A robot vacuum's charging jack, 9 mm across and 14 mm long, needs a holder that also fills the opening around it in the body's round wall (outer radius 157.5 mm, 2.5 mm thick; below the joint it curves in, by 0.6 mm outside and 0.7 mm inside at the opening's foot). Measured outward from the body's axis, the jack runs from 142 to 156 mm and takes a plug of 5.5 mm; the opening is 15.2 mm high and 13.15 mm wide at top and bottom, and widens to at most 14.2 mm at the joint of two shells, which splits it across, and a cradle with a 12 mm round seat stands from 149.5 to 151.9 mm. A rib behind the jack takes the plug's push, but its pull comes on this part; 60,000 are needed a year, for dry rooms.

Pulling the plug must not draw the jack out, and the shells' joint must not run through the socket. One ABS moulding does both. Its face, 13 x 15 mm, fills the opening but for a narrow gap and ends at 157.2 mm, just inside the wall's outer radius; only its lower edge, where the wall curves in, stands 0.3 to 0.4 mm proud.

Behind the face a flange 18 mm wide cannot pass the opening, so the wall takes the pull. The wall curves in below, so the flange is 2 mm thick in its lower half and 2.5 mm in its upper half, which leaves a gap of about 0.1 mm at its corners. A flange of 1.6 mm throughout would end at 153.6 mm, short of the wall by 0.5 mm at its lower corners and 1 mm at its upper ones, and a pull would draw jack and holder out that far first. The shells close round the part, and it needs no screw.

The jack slides in from behind, into a bore of 9.15 mm, up to a lip 1.2 mm thick. The lip's hole of 6.4 mm lets the plug through but not the jack. A sleeve of 11.6 mm at its end rests in the cradle and keeps the jack square to the wall. Face and sleeve taper away from the flange by 1 degree, so the mould parts at the flange without slides.

The model, in OpenSCAD:

```openscad
// Jack insert. Drawn along z, which points out of the body; z is the distance from the body's axis.

$fn = 96;

DRAFT = 1;
PIN_DRAFT = 0.55;
LEAD_IN = 0.3;
JACK_W = 13;
JACK_H = 15;
JACK_D = 9;
JACK_FACE = 157.2;
JACK_FLANGE = 152;
JACK_BACK = 142;
eps = 0.01;

// How far a drafted wall leans over that height.
function lean(height, draft = DRAFT) = abs(height) * tan(draft);

// Ribs or pads, length by width at the root, with corners of radius r; they narrow toward the tip.
module block(length, width, root, tip, r, draft = DRAFT) {
    height = tip - root;
    translate([0, 0, root])
        hull()
            for (x = [-1, 1], y = [-1, 1])
                translate([x * (length / 2 - r), y * (width / 2 - r), 0])
                    cylinder(h = height, r1 = r, r2 = r - lean(height, draft));
}

// Round boss that hangs down from its root, d across at the tip.
module post(d, root, tip, draft = DRAFT) {
    translate([0, 0, tip])
        cylinder(h = root - tip, r1 = d / 2, r2 = d / 2 + lean(root - tip, draft));
}

// Holes with a lead-in at the mouth; with draft, d is their mean size.
module bore(d, mouth, end, lead = LEAD_IN, draft = 0) {
    way = end > mouth ? 1 : -1;
    taper = lean(abs(end - mouth) - lead, draft) / 2;
    rotate_extrude()
        polygon([
            [0, mouth - way * eps],
            [d / 2 + taper + lead, mouth - way * eps],
            [d / 2 + taper + lead, mouth],
            [d / 2 + taper, mouth + way * lead],
            [d / 2 - taper, end],
            [0, end]
        ]);
}

difference() {
    union() {
        block(JACK_H, 18, JACK_FLANGE, JACK_FLANGE + 2, r = 1, draft = 0);
        block(JACK_H, JACK_W, JACK_FLANGE + 2, JACK_FACE, r = 0.5);
        // the flange's upper half, where the wall lies farther out; x points down
        translate([-JACK_H / 4, 0, 0])
            block(JACK_H / 2, 18, JACK_FLANGE + 2, JACK_FLANGE + 2.5, r = 1, draft = 0);
        post(JACK_D + 2.6, JACK_FLANGE, JACK_BACK + 4);
    }
    bore(JACK_D + 0.15, JACK_BACK + 4, JACK_FACE - 1.2, draft = PIN_DRAFT);
    bore(6.4, JACK_FACE, JACK_FACE - 1.2 - eps);
}
```
